Wires run through the hollow middle of a robot joint and twist there as it turns, 180° each way. They must be held at the rear end, so that the twist never reaches their plug. Datum: the joint's axis is z; z = 0 on the two posts that carry this part, +z away from the motor.

- Posts with M3 threads at x = −29.7, y = ±29.7.
- The bundle is about 5 mm thick, comes up along the axis, and has to stay within 1 mm of it.
- An ordinary cable tie, 2.5 mm wide, holds it and must not slip along.
- Plugs fill the side where x is positive; keep out of it. Two more stand astride x = 0, with their middles at y = 26 and y = −30, and in one of the three joints a small sensor plug stands at x = −20.5, y = 33.5.
- No edge may cut the wires, and no flakes of coating may fall on the electronics.
- 600 a year, three in each arm.

A flat fork from the posts to the axis, and a tab that stands up beside the wires: one laser-cut blank with one bend does both. Stainless 304 needs no coating, so nothing can flake off. At 1.5 mm it is stiff enough for the pull of a few wires, and the bend's inner radius equals the thickness.

The fork has two arms with 3.4 mm holes for the posts, and 2 mm rounds at its corners. The tab is 8 mm wide and 15 mm high. Its face stands 2.8 mm from the axis, so a 5 mm bundle tied against it lies 0.3 mm off centre and twists without swinging. The whole part stays on the negative side of x, and its arms keep 5 mm from the middle of the sensor plug and 20 mm from those of the two plugs at x = 0.

Two notches, 4 mm high and centred at z = 10, narrow the tab to 5 mm. The tie drops into them and can shift by 1.5 mm at most. Their inner corners are rounded by 0.8 mm and the tab's top corners by 1.5 mm, to spare the wires. That alone is not enough: these rounds lie in the sheet's plane, and the laser leaves the edges round its faces and the notches' outer corners sharp, where the wires could rub on them. So the blank is tumbled with ceramic chips before it is bent, until every edge and corner is rounded by at least 0.2 mm, and then washed, so that no grit gets to the electronics.

The model, in FreeCAD:

```python
"""Large cable guide."""

import math
import FreeCAD as App
import Part
from FreeCAD import Vector

CLEAR = {3: 3.4}
LEAD_RADIUS = 42
GUIDE_THICK = 1.5
GUIDE_BEND = 1.5
GUIDE_WIDTH = 8
GUIDE_TAB = 15
GUIDE_TIE = 10
GUIDE_WAIST = 5
GUIDE_NOTCH = 4
GUIDE_OFF_AXIS = 2.8
GUIDE_ROOT = -GUIDE_OFF_AXIS - GUIDE_THICK - GUIDE_BEND


def guide_fork(lead_radius):
    """The flat part of the cable guide: a fork from two posts to the root of the tab."""
    post, half = lead_radius / math.sqrt(2), GUIDE_WIDTH / 2
    side = [(GUIDE_ROOT, half), (GUIDE_ROOT - 2, half), (-post + half, post - half), (-post + half, post + half), (-post - half, post + half), (-post - half, post - 1.5 * half)]
    outline = side + [(GUIDE_ROOT - 9, 0)] + [(x, -y) for x, y in side[::-1]]
    points = [Vector(x, y, 0) for x, y in outline]
    fork = Part.Face(Part.makePolygon(points + points[:1])).extrude(Vector(0, 0, GUIDE_THICK))
    corners = [e for e in fork.Edges if e.BoundBox.ZLength > GUIDE_THICK / 2 and e.CenterOfMass.x < GUIDE_ROOT - 1]
    fork = fork.makeFillet(2, corners)
    for y in (-post, post):
        fork = fork.cut(Part.makeCylinder(CLEAR[3] / 2, GUIDE_THICK + 2, Vector(-post, y, -1)))
    return fork


def guide_tab():
    """The tab that the bundle is tied to."""
    foot = GUIDE_THICK + GUIDE_BEND
    back = -GUIDE_OFF_AXIS - GUIDE_THICK
    tab = Part.makeBox(GUIDE_THICK, GUIDE_WIDTH, GUIDE_TAB - foot, Vector(back, -GUIDE_WIDTH / 2, foot))
    corners = [e for e in tab.Edges if e.BoundBox.XLength > GUIDE_THICK / 2 and e.CenterOfMass.z > GUIDE_TAB - 0.1]
    tab = tab.makeFillet(1.5, corners)
    for y in (-(GUIDE_WAIST + GUIDE_NOTCH) / 2, (GUIDE_WAIST + GUIDE_NOTCH) / 2):
        notch = Part.makeBox(GUIDE_THICK + 2, GUIDE_NOTCH, GUIDE_NOTCH,
                             Vector(back - 1, y - GUIDE_NOTCH / 2, GUIDE_TIE - GUIDE_NOTCH / 2))
        notch = notch.makeFillet(0.8, [e for e in notch.Edges if e.BoundBox.XLength > 1])
        tab = tab.cut(notch)
    return tab


# the blank is tumbled before it is bent; the rounds of at least 0.2 mm on all its edges are not drawn
fork = guide_fork(LEAD_RADIUS)
root = max(fork.Faces, key=lambda f: f.CenterOfMass.x)
bend = root.revolve(Vector(GUIDE_ROOT, 0, GUIDE_THICK + GUIDE_BEND), Vector(0, -1, 0), 90)

result = fork.multiFuse([bend, guide_tab()]).removeSplitter()
Part.show(result)
```
